Pin for the hinged battery door of a small toy drone, 100,000 a year. Distances are from the middle of the hinge.

- The door's two knuckles have 2.15 mm bores and end at 12.9 mm on each side. They must turn freely on the pin.
- The body's two plastic bearings run from 13.2 to 16.4 mm on each side, with 2.0 mm bores.
- The pin goes in from one side with a hand press, after the door is in place. Beyond each bearing there is a free channel 3.8 mm wide, out to 25 mm.
- It must not work loose over hundreds of openings, at about 3 N on the door, or rust in wet grass.

The pin has to grip the body and leave the door free, so only one short length is a press fit. Just under the head, a knurled seat, 2.08 mm across its crests, runs for 2.9 mm and bites into the near bearing's 2.0 mm bore. It ends before the door's knuckle begins. The remaining shank is 1.9 mm and slides through both knuckles and the far bearing without scraping them.

The seat's size follows from the bore, which varies by about ±0.05 mm when it is moulded. A seat only 0.02 mm larger than the bore would be 0.03 mm loose in a wide one, and the pin could slide out. At 2.08 mm (`HINGE_SEAT_D`) the knurl still bites by 0.03 mm in a 2.05 mm bore.

A head 3 mm across and 0.8 mm thick stops against the bearing's outer face, so the press needs no depth setting. The far end is pointed to find the second knuckle, and finishes flush with its bearing.

Stainless 304 wire resists wet grass. Cold heading forms the head at this volume with hardly any waste.

The part in CadQuery (millimetres):

```python
"""Hinge pin."""

import cadquery as cq

SHAFT_HEAD_D = 3
SHAFT_HEAD_H = 0.8
LEAD_IN = 0.3
BAY_HALF = 13.2
HINGE_HALF = 16.4
HINGE_PIN_D = 1.9
HINGE_SEAT_D = 2.08  # across the knurl's crests, to bite in a bore of 2.05 too


def hinge_pin_profile():
    """Radius and place along the hinge: a head, a knurled seat in the near bearing, and the shank with its point."""
    head, seat = -HINGE_HALF - SHAFT_HEAD_H, -BAY_HALF - LEAD_IN
    return [(0, head), (SHAFT_HEAD_D / 2 - 0.2, head), (SHAFT_HEAD_D / 2, head + 0.2), (SHAFT_HEAD_D / 2, -HINGE_HALF), (HINGE_SEAT_D / 2, -HINGE_HALF), (HINGE_SEAT_D / 2, seat),
            (HINGE_PIN_D / 2, seat + 0.2), (HINGE_PIN_D / 2, HINGE_HALF - 0.5), (HINGE_PIN_D / 2 - LEAD_IN, HINGE_HALF), (0, HINGE_HALF)]


hinge_pin = cq.Workplane("XZ").polyline(hinge_pin_profile()).close().revolve(360, (0, 0), (0, 1))

result = hinge_pin
```
